A centrifuge lid needs its hinge half. Measure from the hinge axis and the lid's middle plane.

The lid's steel plate has its top face 11.5 mm below the axis with the lid shut. Two fixed arms have their inner faces 73.5 mm from the middle. A 5.8 mm rod runs through arms and hinge. On each arm a 5.5 mm screw head, 9.5 mm above the axis, stands 3 mm inward; the lid must stop on these heads at 98.5 degrees.

Keep these air slots in the plate open: one 36 mm long across the middle, 18.5 to 24.5 mm ahead of the axis; others within 14.5 mm ahead, out to x 47, and from 3.5 mm ahead backward, out to x 51; others beyond 28 mm ahead. Spring wires pass through the plate at x ±59.5, from the axis backward. Spring coils, 12 mm in diameter, surround the axis from x 35 to 61.

A push on the open lid puts 400 N on each stop. 3,000 a year.

Both pivots must share one axis, so one piece carries both ears. It is 3 mm stainless steel 304, cut, bent up at each end to a 3 mm radius, and its two 6 mm holes are drilled in one jig.

The ears stand 0.5 mm inside the arms. Each has a notch beside the pivot. At 98.5 degrees the notch's floor meets the screw head, so the stop needs no extra part. Round the hole 2.8 mm of metal remains: 400 N / (2 × 2.8 × 3) = 24 MPa. The metal under the notch is loaded harder, as the screw head and the rod act 9.4 mm apart and bend it. Taken as a plain strip 7.3 mm high and 3 mm thick, it sees 400 N × 9.4 mm / (3 × 7.3² / 6 mm³) = 140 MPa, and 304 yields at about 210 MPa.

The flat part lies on the plate, where it can be spot-welded. Its middle strip is 13 mm wide and runs between the rows of air slots. A 40 × 6 mm opening keeps the middle slot free. Toward the ears the flat widens backward, then narrows to 4.5 mm beside the spring wires. At 3 mm thick it stays 2.5 mm under the spring coils.

The part in CadQuery (millimetres):

```python
"""Hinge yoke, drawn with the lid shut.

x = 0 is the lid's middle plane, y runs backward, and z = 0 is the underside of the lid's plate.
The hinge axis lies at y = 127, z = 13.
"""

import math
import cadquery as cq

THICK = 3
LID_OPEN = 98.5
HINGE_Y = 127
HINGE_H = 13
LID_T = 1.5
ARM_X = 75
PIVOT_D = 6
STOP_R = 9.5
STOP_D = 5.5
YOKE_X, EAR_R = ARM_X - THICK - 0.5, 5.8


def rounded(workplane, points, t):
    """A polygon as a sheet of thickness t; a third number rounds that corner."""
    sheet = workplane.polyline([p[:2] for p in points]).close().extrude(t)
    for x, y, r in (p for p in points if len(p) > 2):
        corner = workplane.plane.toWorldCoords((x, y, t / 2)).toTuple()
        sheet = sheet.edges(cq.selectors.NearestToPointSelector(corner)).fillet(r)
    return sheet


t, front, back, low, top = THICK, 99, HINGE_Y + EAR_R, LID_T + 2 * THICK, HINGE_H + EAR_R
stop = HINGE_H + STOP_R * math.cos(math.radians(LID_OPEN)) - STOP_D / 2
root = YOKE_X - 1.5 * t

ear = rounded(
    cq.Workplane("YZ", origin=(YOKE_X - t / 2, 0, 0)),
    [(front, low), (back, low), (back, top, 5.6), (HINGE_Y - EAR_R, top, 5.6), (HINGE_Y - EAR_R, stop, 1.5), (113, stop, 2), (113, top, 2), (front, top, 2)],
    t,
)
pivot = cq.Workplane("YZ", origin=(YOKE_X - t / 2, HINGE_Y, HINGE_H)).circle(PIVOT_D / 2).extrude(t)

# A right-angle bend joins the ear to the plate
s = math.sqrt(0.5)
bend = (
    cq.Workplane("XZ", origin=(root, back, low))
    .moveTo(t, 0)
    .lineTo(2 * t, 0)
    .threePointArc((2 * t * s, -2 * t * s), (0, -2 * t))
    .lineTo(0, -t)
    .threePointArc((t * s, -t * s), (t, 0))
    .close()
    .extrude(back - front)
)

plate = rounded(
    cq.Workplane("XY", origin=(0, 0, LID_T)),
    [(0, front), (root, front), (root, back), (root - 4.5, back, 1), (root - 4.5, 122, 2), (50, 122, 2), (50, 112, 2), (0, 112)],
    t,
)
window = cq.Workplane("XY", origin=(0, 105.5, LID_T)).rect(40, 6).extrude(t).edges("|Z").fillet(2)

yoke = ear.cut(pivot).union(bend).union(plate).mirror("YZ", union=True).cut(window)

result = yoke
```
